On the face of a curtain robot, a light cell looks out through a small window. This piece frames the window and keeps stray light from inside the case off the cell. Heights are from the circuit board's front.

- Cell: 5.1 across, top at 5.6, on the axis.
- Case front: a 9.6 hole; inner face at 5.4, outer face at about 8.05.
- Window: clear, at least 4.5 of free view, fitted from behind; its underside must stay above the cell.
- An indicator lamp shines on the same board, 25 mm away.
- It is fitted from inside the case and must not push out or fall in.
- No load beyond a fingertip. Dry rooms. 50,000 a year.

Light must reach the cell only through the window, so the piece is a black ABS tube that runs from the case's face to 0.2 mm above the board. It is moulded, parted at its flange.

The front is 9.4 mm across, 0.2 less than the hole, and stands about 0.3 proud with a rounded edge. An 11.4 mm flange, 1.2 thick, bears on the case's inner face, where it is glued; it can't be pushed out forwards.

The bore has a step. The front 1.1 mm is 4.8 across for the view. Behind it a 6.8 mm bore takes the window's rim from the rear and then clears the 5.1 mm cell by 0.85 all round. It widens slightly toward the board so that the core draws out. The tube's wall is about 1.3 mm.

CAD program (OpenSCAD, mm):

```openscad
// Sensor surround.

$fn = 96;

FRONT = 21.2;
DRAFT = 0.6;
SENSOR_D = 9.4;
BOARD_T = 1.6;
BOARD_BACK = -11.4;
BOARD_FRONT = BOARD_BACK - BOARD_T;

function lean(length, draft = DRAFT) = length * tan(draft);

FACE = FRONT + BOARD_FRONT;
WINDOW_D = 4.8;
WINDOW_FLANGE_D = 6.8;

r = SENSOR_D / 2;
seat = FACE - 2.85;
top = FACE + 0.2;
rim_r = 0.4;

rotate_extrude()
    polygon([
        [WINDOW_D / 2, top],
        for (a = [90:-7.5:0]) [r - rim_r + rim_r * cos(a), top - rim_r + rim_r * sin(a)],
        [r, seat],
        [r + 1, seat],
        [r + 1, seat - 1.2],
        [r, seat - 1.2],
        [r - lean(4), 0.2],
        [WINDOW_FLANGE_D / 2 + lean(6), 0.2],
        [WINDOW_FLANGE_D / 2, FACE - 2.2],
        [WINDOW_FLANGE_D / 2, FACE - 0.9],
        [WINDOW_D / 2, FACE - 0.9]
    ]);
```
